- Carries a glass code disc on the rear end of a motor shaft, up to 6,000 rpm.
- Datum: rear face of the rear bearing's inner ring, z rearwards. That ring is 15.1 mm outside, with a seal round it.
- Shaft stub: 8.02 mm, ending at z = 7.6, with an M3 tapped hole. The hub must bear on the inner ring.
- Disc: 32 mm outside, 12 mm hole, 1 mm thick, front face at z = 8.2. It is pushed true by a few hundredths after the hub is fitted, then bonded.
- The hub passes an 18 mm hole in a fixed floor between z = 2 and 3.8.
- Temperature rise up to 80 K.
- Needed: 100,000 a year.

The disc must stay square and at a fixed height, so bore and nose are turned in one chucking, and the disc's seat in a second, held on that nose. 6061 aluminium is light and cuts quickly.

The 13 mm nose touches only the bearing's inner ring and leaves 2.5 mm all round in the fixed floor. The 8 mm bore is 0.02 mm tight on the stub; 80 K of warming takes away about 0.007 mm, so it still grips. The bore is 7.9 mm deep, 0.3 mm more than the stub. The screw therefore draws the hub onto the bearing, through a 1.5 mm web with a 3.4 mm hole.

An 18 mm flange, 1.5 mm thick, gives the disc a 3 mm wide ring to bond on. The spigot inside the disc is 11.7 mm, which leaves 0.15 mm all round for truing. It stands 0.2 mm past the glass, and the screw head bears on it.

CAD program (CadQuery, mm):

```python
"""Encoder hub. Carries the disc. It is pressed on the shaft, and its screw draws it against the inner ring of the rear bearing."""

import cadquery as cq

LEAD_IN = 0.4
CLEAR = {2: 2.3, 2.5: 2.8, 3: 3.4}  # holes that screws pass
REAR_BEARING = (10, 26, 8, 15.1)
REAR_BEARING_AT = 67
REAR_FLOOR = REAR_BEARING_AT + REAR_BEARING[2]
STUB_D = 8
STUB_END = 82.6
HUB_NOSE_D, HUB_FLANGE_D, HUB_END = 13, 18, 84.4
DISC_HOLE = 12
DISC_AT = 83.2
DISC_ROOM = 0.15  # round the hub's spigot, to true the tracks


def half_section(*points):
    """The section of a round piece from (radius, z) corners."""
    return cq.Workplane("XZ").polyline(points).close()


def hub_outline():
    """(radius, z) over the outside of the hub, from the bearing to the screw."""
    seat, end, spigot = DISC_AT - REAR_FLOOR, HUB_END - REAR_FLOOR, DISC_HOLE / 2 - DISC_ROOM
    return [(HUB_NOSE_D / 2, 0), (HUB_NOSE_D / 2, seat - 1.5), (HUB_FLANGE_D / 2, seat - 1.5), (HUB_FLANGE_D / 2, seat),
            (spigot, seat), (spigot, end - 0.3), (spigot - 0.3, end)]


floor = STUB_END + 0.3 - REAR_FLOOR
hub = half_section(
    *hub_outline(), (CLEAR[3] / 2, HUB_END - REAR_FLOOR), (CLEAR[3] / 2, floor), (STUB_D / 2, floor),
    (STUB_D / 2, LEAD_IN), (STUB_D / 2 + LEAD_IN, 0),
).revolve(360, (0, 0), (0, 1))

result = hub
```
